This part holds a robot joint's motor and the rotor's rear bearing. Datum: its front face; angles about the axis from x, counterclockwise seen from behind.

- Front: a neighbour's 85.05 mm spigot enters 2 mm. Twelve M5 cap screws on a 100 mm circle, every 30° from 0°, clamp you inside a 110 mm bore. A 4 mm dowel on that circle at 45° stands 3.5 mm proud.
- Stator: 85 mm across, from 11 to 34 mm. Windings, radii 32.8 to 40.3 mm, reach 39.5 mm; three leads leave at 202°.
- Bearing: 52 mm outside, from 37.5 to 44.5 mm.
- Behind it a 72 mm brake ring spins. A plate at 51 mm covers it, held by four M4 screws (45°, 135°, 225°, 315°) and two 4 mm dowels (120°, 300°), all on an 82 mm circle.
- Under the plate: a 6 mm brake pin, radius 34 mm, 180°, that drops 3 mm, and a 6 mm wide cable clip at x 41 to 51, y 13 mm, that reaches 1 mm down.

The air gap is 0.6 mm, brake torque 2.8 N m. The windings run hot. 6,000 yearly.

With an air gap of only 0.6 mm, stator and bearing must share one axis. Both seats open toward the front, so they're turned in one chucking and run true within 0.01 mm. The material is 6061-T6, which leads the windings' heat out to the flange.

The cup is 90 mm across with a wall of about 2.5 mm round the stator, which stops against a shoulder at 34 mm. Its outside leaves 0.75 mm beside the heads of the M5 screws. The flange is 109.6 mm across and 5 mm thick; its dowel hole is 0.1 mm oversize, because the spigot already centres the part.

A web carries the bearing. It's grooved for the winding ends, and 4 mm of metal remains behind them. A 12 mm notch lets the leads out.

The rear rim is 8 mm wide and takes the plate's screws and dowels. Its 74 mm bore clears the brake ring by 1 mm all round. Two slots, 8 mm wide and 4 mm deep, make room for pin and clip.

The model, in FreeCAD:

```python
"""Large motor carrier. Its front face, the datum, lies at z = 4; +z points to the rear, and 0 degrees is +x."""

import math
import FreeCAD as App
import Part
from FreeCAD import Vector

SLIP = 0.04  # added to the diameter of the stator's seat, and half of it to the bearing's
LEAD = 0.5  # lead-in chamfer
BREAK = 0.3  # broken edge
PITCH = {2.5: 0.45, 3: 0.5, 4: 0.7, 5: 0.8, 6: 1, 8: 1.25}
CLEAR = {2.5: 2.9, 3: 3.4, 4: 4.5, 5: 5.5, 6: 6.6, 8: 9}
WEAR_RING, WEAR_PLAY = 0.8, 0.4  # 0.15 of the play is left with all sizes at their limits
MAGNET_OVER = 2
PIN_GAP = 0.7  # from the toothed ring to the brake plate, where the pin's end stands when power lifts it
TRACK_GAP = 0.5
READER = 1.5
STACK_DOWEL = 45
LEADS_ANGLE = 202  # where the motor's leads leave their carrier

# Sizes of the large joint. The origin is where the port's axis crosses the joint's; +z is the cap, +x the port.
housing_r = 118 / 2
neck_end = -62.2

# lip, output bearing and output
bore_r = 110 / 2
lip = neck_end + (WEAR_RING + WEAR_PLAY)
main_seal = (70, 78, 5)
main_bearing = (60, 90, 13)
main0 = lip + main_seal[2]
main1 = main0 + main_bearing[2]

# strain wave gear
flex0 = main1 + 4.2
spline0 = flex0 + 23.8
spline1 = spline0 + 14
# The spline screws are of class 12.9. Tightened to 8.5 N m, they pass 540 N m by friction.
spline_screw, spline_count, spline_r = (5, 40), 12, 50
dowel = (4, 16)

# motor
rotor_seal = (40, 47, 4)
front_bearing = (40, 52, 7)
rear_bearing = front_bearing
flange0 = spline1 + 5
flange1 = flange0 + 5
front0 = spline1 + rotor_seal[2] + 2
front1 = front0 + front_bearing[2]
stator_r, gap_r = 42.5, 31.5
stack, coil, stator_rim = 23, 5.5, 2.2
stack0 = front1 + 1 + MAGNET_OVER
stack1 = stack0 + stack
cup_r = 45
coil_room = (gap_r + 0.3, stator_r - stator_rim + 1)
rear0 = stack1 + MAGNET_OVER + 1.5
rear1 = rear0 + rear_bearing[2]
notch, notch_r = 12, 40  # for the motor's leads

# Brake: a pin catches a light toothed ring, which three nested wave washers hold between oiled friction rings that are keyed to the rotor.
lining = 0.8
star_r, star = 36, 1.5
brake0 = rear1 + 3.5
star0 = brake0 + lining
star1 = star0 + star
pin_d, stroke = 6, 3
rim_r = star_r + 1  # inside the carrier's rim, on which the brake plate lies
plate, plate_screw = 6, (4, 12)
plate_r = (rim_r + cup_r) / 2  # circle of its screws and dowels
plate0 = star1 + PIN_GAP
plate1 = plate0 + plate

# encoders and driver
tracks = plate1  # a flat gauge on the plate holds both rings level with it while their glue sets
reader0 = tracks + TRACK_GAP
reader1 = reader0 + READER
ear_angle = 120
clip_y = 13  # the harness's clip stands beside the plug's way

AXIS = Vector(0, 0, 1)


def chamfered(profile):
    """The corners of a profile; a third number at a point is its chamfer."""
    corners = []
    for before, point, after in zip(profile[-1:] + profile[:-1], profile, profile[1:] + profile[:1]):
        if len(point) == 2:
            corners.append(point)
            continue
        for other in (before, after):
            share = point[2] / math.dist(point[:2], other[:2])
            corners.append((point[0] + (other[0] - point[0]) * share, point[1] + (other[1] - point[1]) * share))
    return corners


def revolved(profile):
    points = [Vector(x, 0, z) for x, z in chamfered(profile)]
    return Part.Face(Part.makePolygon(points + points[:1])).revolve(Vector(), AXIS, 360)


def spread(count, start=0):
    return [start + 360 * k / count for k in range(count)]


def on_face(r, angles, z):
    """Places on a circle, in a face that looks up."""
    return [Vector(r * math.cos(math.radians(a)), r * math.sin(math.radians(a)), z) for a in angles]


def holes(places, d, depth):
    return [Part.makeCylinder(d / 2, depth + BREAK, place + Vector(0, 0, BREAK), -AXIS) for place in places]


def tapped(places, d, engaged):
    """Blind threads for screws that reach so far in."""
    thread = math.ceil(2 * (engaged + 1.5 * PITCH[d])) / 2
    return holes(places, d, thread) + holes(places, d - PITCH[d], thread + 2 * PITCH[d])


flange_r, seat_r, rear_r = bore_r - 0.2, stator_r + SLIP / 2, (rear_bearing[1] + SLIP / 2 * 2) / 2 - SLIP / 4
coil_in, coil_r = coil_room
coil_end = stack1 + coil + 1
carrier = revolved([
    (seat_r, flange0, LEAD), (flange_r, flange0, BREAK), (flange_r, flange1, BREAK), (cup_r, flange1),
    (cup_r, plate0, BREAK), (rim_r, plate0, BREAK), (rim_r, rear1), (rear_r, rear1),
    (rear_r, rear0 + 0.5, BREAK), (coil_in, rear0 + 0.5), (coil_in, coil_end), (coil_r, coil_end),
    (coil_r, stack1), (seat_r, stack1)])

# notch for the motor's leads
z = stack1 + 1
start, end = Vector(notch_r, -notch / 2, z), Vector(notch_r, notch / 2, z)
sides = Part.makePolygon([start, start + Vector(notch, 0, 0), end + Vector(notch, 0, 0), end])
bend = Part.Arc(end, Vector(notch_r - notch / 2, 0, z), start).toShape()
leads = Part.Face(Part.Wire(sides.Edges + [bend])).extrude(Vector(0, 0, plate0 - stack1))
carrier = carrier.cut(leads.rotated(Vector(), AXIS, LEADS_ANGLE))

# Width and depth of the slots through the rim: room for the brake pin on one side, and for the edge clip on the other.
slot_width, slot_depth = pin_d + 2, stroke + 1
for x, y in ((-housing_r, 0), (0, clip_y)):
    corner = Vector(x, y - slot_width / 2, plate0 - slot_depth)
    carrier = carrier.cut(Part.makeBox(housing_r, slot_width, slot_depth, corner))

wall = flange1 - flange0
spline_screws = holes(on_face(spline_r, spread(spline_count), flange1), CLEAR[spline_screw[0]], wall + BREAK)
stack_dowel = holes(on_face(spline_r, [STACK_DOWEL], flange1), dowel[0] + 0.1, wall + BREAK)
plate_screws = tapped(on_face(plate_r, spread(4, 45), plate0), plate_screw[0], plate_screw[1] - plate)
plate_dowels = holes(on_face(plate_r, spread(2, ear_angle), plate0), dowel[0], dowel[1] - (reader1 - plate0) + 0.5)
carrier = carrier.cut(spline_screws + stack_dowel + plate_screws + plate_dowels)

result = carrier
Part.show(result)
```
